Once a stator slot is wound, something must close its mouth from inside, so that no wire falls into the air gap or touches a tooth tip.

- The stack is 100 mm long; the mouth is 2.2 mm wide.
- Just outside the mouth, at radius 25 from the motor's axis, the slot is 4.55 mm wide. Its flanks open outward, 20° apart.
- A film 0.25 mm thick already lines both flanks. It ends at radius 25 and stands 3 mm out of the stack at each end.
- The part is pushed in lengthwise as the coil is drawn in, and is later fixed by resin.

The winding runs from a 300 V link, at up to 130 °C. Across the slot, I want at least 4 mm of surface between wire and bare iron. 54,000 a year.

A flat strip would leave a seam along each edge, where wire and iron lie close together. I bend the strip to a U instead, with its back to the mouth and its legs inside the lining.

The legs lap the lining by 3 mm, and another 2 mm of lining runs on to the tooth tip. So across the slot there are 5 mm from wire to bare iron, against the 4 mm asked.

The bend has an outer radius of 2.37 mm. It touches the lining on both flanks and bridges the 2.2 mm mouth. The strip is a class F laminate, polyester film between two fleeces, 0.35 mm thick: stiff enough to be pushed in lengthwise, while giving up little of the slot. At 106 mm it is as long as the lining, so the overlap holds to the very ends.

It is cut on a steel-rule die and bent hot.

The model, in CadQuery:

```python
"""Slot wedge."""

import math
import cadquery as cq

LAMINATION_T, LAMINATIONS = 0.5, 200
STACK_L = LAMINATION_T * LAMINATIONS
SLOTS = 18
TOOTH_W = 4.2
SLOT_TOP = 25
SLOT_PITCH = 360 / SLOTS
LINER_T, LINER_CUFF, RESIN = 0.25, 3, 0.02
WEDGE_T, WEDGE_LEG = 0.35, 3  # a U that lies inside the liner: it laps it by its legs, 5 from the wire to bare iron


def polar(r, degrees):
    return r * math.cos(math.radians(degrees)), r * math.sin(math.radians(degrees))


WEDGE_CENTRE = (SLOT_TOP + RESIN - (TOOTH_W / 2 + 2 * RESIN + LINER_T)) / (1 - math.sin(math.radians(SLOT_PITCH / 2)))
WEDGE_R = WEDGE_CENTRE - SLOT_TOP - RESIN


def wedge_outline(r, leg):
    """A U of radius r about the middle of the wedge's bend, with its legs along the slot's flanks."""
    (x, y), (dx, dy) = polar(r, 90 + SLOT_PITCH / 2), polar(leg, SLOT_PITCH / 2)
    x += WEDGE_CENTRE
    return (
        cq.Workplane("XY")
        .moveTo(x, y)
        .lineTo(x + dx, y + dy)
        .lineTo(x + dx, -y - dy)
        .lineTo(x, -y)
        .threePointArc((WEDGE_CENTRE - r, 0), (x, y))
        .close()
    )


half_length = STACK_L / 2 + LINER_CUFF
wedge = wedge_outline(WEDGE_R, WEDGE_LEG).extrude(half_length, both=True).cut(
    wedge_outline(WEDGE_R - WEDGE_T, WEDGE_LEG + 1).extrude(half_length, both=True)
)

result = wedge
```
